This shell covers a thermal cycler's removable module, keeps spills off the electronics and is what users lift it by, with up to 120 N in two hands. From the block's centre and the steel frame's top: the base below is 330 mm wide, from 222 mm behind to 172 mm ahead, and ends at −19 mm; M3 threads in the frame lie at ±100/±80, ±30/±67.5 and ±89.5/0; the lock studs' M4 nuts, 3.2 mm high, stand on the frame at ±132/−72 and ±132/53; a 162 × 118 mm pan at −1.4 mm carries 2 mm foam to be squeezed to 1.25 mm. Hinge brackets 8 mm thick rise at x = ±120, from y = −115 to 11, for a lid that reaches 125 mm back; a cable grommet for a 16 mm hole in 3 mm sits at y = −93; snap-in hand pockets, 96 × 30 mm with a rim 4 mm wide round them, go in the sides 8 mm ahead and 16 mm up; a rear lever needs 254 mm of width up to 0 mm. It is wiped with ethanol, must be V-0, and 3,000 are needed yearly.

A curved skin, a trough for the lid and a sealed floor in one piece call for a mould, so I injection mould the shell in V-0 PC-ABS with 3 mm walls. Only the two hand pockets' windows need slides.

The trough's floor lies straight on the frame. It is 252 mm wide at the rim and about 250 mm at the floor, which leaves 1 mm beside each bracket. It is open to the front.

A window of 155 × 111 mm shows the block and pan. Round it, under the floor, a land 0.15 mm high presses the foam to 1.25 mm. Ten screws hold the shell, and six of them stand close round the window, because the foam would otherwise lift the floor between the corners. When the module is lifted, 120 N over ten screws would be 12 N each, but the hands pull about 55 mm outside the corner screws and the floor pries on these. If it heels on the frame 15 mm inside them, the two on each side bear 60 × 70 / 15 = 280 N. The bracket's slot cuts the floor between the hand and the rear one, so the front one may bear nearly all of that. An M3 screw holds it easily, and under its head the plastic sees about 18 MPa, where it yields at about 50 MPa.

The bracket slots and the cable hole pierce the floor, so each has a kerb 3 mm high that holds back what lies on the floor. Kerbs alone are not enough: a spill that runs down a bracket or the trough's side wall would enter the gap of 0.4 to 1.1 mm round the bracket, and the ten screw holes have no kerb. I therefore have the gaps filled with neutral-cure silicone, and each screw set on a ring of it under its head. It is an alkoxy type, as oxime types can craze PC-ABS under stress. Once a bracket stands, no nozzle gets down the 1 mm between it and the trough's wall, so a 3 mm bead, which reaches across even the widest gap, is laid round the slot's mouth first, and the bracket lowered through it, with the lid open, and bolted down while it is wet. What swells up on the inner side is at once wiped level with the kerb, because the hooks of the lid's latch pass only 1 mm above it and would tear the seal. To take the shell off for a repair, the brackets must first be cut free with a thin blade. A notch at the rear clears the lever.

The model, in CadQuery:

```python
"""Module shell. The block's centre is at x = 0, y = 222 and the steel frame's top at z = 203; ahead is +y."""

from math import cos, radians, sin, tan
import cadquery as cq


def both(*points):
    """The points and their mirror images across the product's middle."""
    return [(side * p[0], *p[1:]) for p in points for side in (1, -1)]


def corners(x, y, middle=0):
    return both((x, middle - y), (x, middle + y))


HALF = 165
SEAM = 184
WALL = 3
GAP = 0.5
SLOT_HALF = 127
SLOT_TOP = 203
BLOCK_Y = 222
RAIL_X = 132
STUD_Y = (150, 275)
SHELL_TOP, SHELL_CREST, SHELL_SWEEP, SHELL_END, LEAN = 259.5, 280, 3700, 391, 18
TROUGH_HALF, TROUGH_Y, TROUGH_Z, KERB = 126, 94.5, 206, 3
PULL, PULL_SIZE, PULL_RIM = (163, 230, 219), (96, 30), 4  # pockets for the fingers
PAN = (81, 59)
SHELL_SCREWS = corners(100, 80, BLOCK_Y) + corners(30, 67.5, BLOCK_Y) + both((89.5, BLOCK_Y))  # the inner six hold the floor down on the pan's gasket
LAND = 0.15
CABLE_Y = -93
CABLE_HOLE = 16
BRACKET_X = 116
BRACKET_T = 8


def level(z):
    return cq.Workplane("XY", origin=(0, 0, z))


def peg(points, z, d, length, draft=0):
    return level(z).pushPoints(points).circle(d / 2).extrude(length, taper=draft)


def pad(plane, spots, w, h, r, depth, draft=0):
    """Rounded rectangles, extruded from a plane."""
    outline = cq.Sketch().push(spots).rect(w, h).reset().vertices().fillet(r)
    return plane.placeSketch(outline).extrude(depth, taper=draft)


def shell_body(inset):
    """The shell's solid body with its trough, so far under its skin."""
    foot, half, top = SEAM - 30, HALF - inset + 0.5, SHELL_TOP - inset
    side = half - (top - foot) * tan(radians(1))
    section = (
        cq.Workplane("XZ", origin=(0, SHELL_CREST, 0))
        .moveTo(-half, foot)
        .lineTo(half, foot)
        .lineTo(side, top - 2)
        .threePointArc((0, top), (-side, top - 2))
        .close()
    )
    rounded = section.val().fillet2D(20 - inset, section.vertices(">Z").vals())
    hub = SHELL_TOP - SHELL_SWEEP
    axis = (cq.Vector(0, SHELL_CREST, hub), cq.Vector(1, SHELL_CREST, hub))
    body = cq.Workplane(obj=cq.Solid.makeLoft([rounded.rotate(*axis, angle) for angle in (-3, 0, 3, 6)]))

    front = cq.Plane((0, SHELL_END, SEAM), (1, 0, 0), (0, cos(radians(LEAN)), sin(radians(LEAN))))
    rear = cq.Plane((0, 0, SEAM), (1, 0, 0), (0, -1, tan(radians(1.5))))
    for end, face, r in ((front, ">Y", 14 - inset), (rear, "<Y", 4 - inset)):
        body = body.cut(cq.Workplane(end).workplane(offset=-inset).rect(1000, 1000).extrude(500))
        body = body.faces("%PLANE").faces(face).edges("not <Z").fillet(r)

    above = cq.Workplane(cq.Plane((0, TROUGH_Y + 200, SHELL_TOP + 2), (1, 0, 0), (0, 0, -1)))
    return body.cut(
        pad(above, [(0, 0)], 2 * (TROUGH_HALF + inset), 400 + 2 * inset, 3 + inset, SHELL_TOP + 2 - TROUGH_Z + inset, 1)
    )


def shell_notch():
    return pad(cq.Workplane("XZ", origin=(0, 10, 0)), [(0, SLOT_TOP - 20)], 2 * SLOT_HALF, 40, 3, 30)


def pull_window():
    """The window and rebate for the pocket pull at +x"""
    x, spot, (w, h) = PULL[0], PULL[1:], PULL_SIZE
    window = pad(cq.Workplane("YZ", origin=(x - 5, 0, 0)), [spot], w + 0.2, h + 0.2, 6, 5)
    rebate = pad(
        cq.Workplane("YZ", origin=(x, 0, 0)),
        [spot],
        w + 2 * PULL_RIM + 0.6,
        h + 2 * PULL_RIM + 0.6,
        6 + PULL_RIM,
        30,
        -3,
    )
    return window.union(rebate)


BRACKET_SLOTS, BRACKET_SLOT = both((BRACKET_X + BRACKET_T / 2, BLOCK_Y - 52)), (BRACKET_T + 1, 128.4)

floor, cable = TROUGH_Z - WALL, [(0, BLOCK_Y + CABLE_Y)]
below = level(SEAM + GAP).rect(1000, 1000).extrude(-200)
part = shell_body(0).cut(below).cut(shell_body(WALL))
part = part.cut(shell_notch()).cut(pull_window()).cut(pull_window().mirror("YZ"))

# land for the gasket
part = part.union(pad(level(floor - LAND), [(0, BLOCK_Y)], 2 * PAN[0] + 2, 2 * PAN[1] + 2, 7, LAND))
part = part.cut(pad(level(floor - LAND), [(0, BLOCK_Y)], 2 * PAN[0] - 7, 2 * PAN[1] - 7, 4, LAND + WALL))

# kerbs hold back what lies on the floor; silicone fills the gaps round the brackets
part = part.union(pad(level(TROUGH_Z), BRACKET_SLOTS, *(size + 3.6 for size in BRACKET_SLOT), 0.5, KERB, 1))
part = part.cut(pad(level(floor), BRACKET_SLOTS, *BRACKET_SLOT, 0.5, WALL + KERB, 1))
part = part.union(peg(cable, TROUGH_Z, CABLE_HOLE + 11, KERB, 2))
part = part.cut(peg(cable, floor, CABLE_HOLE + 5, KERB, 2))
part = part.cut(peg(cable, TROUGH_Z, CABLE_HOLE, KERB))

part = part.cut(peg(SHELL_SCREWS, TROUGH_Z, 3.4, -WALL))  # each screw is set on a ring of silicone
part = part.cut(peg(both(*[(RAIL_X, y) for y in STUD_Y]), floor, 10, 4.5, 1))  # room for the lock studs' nuts

result = part
```
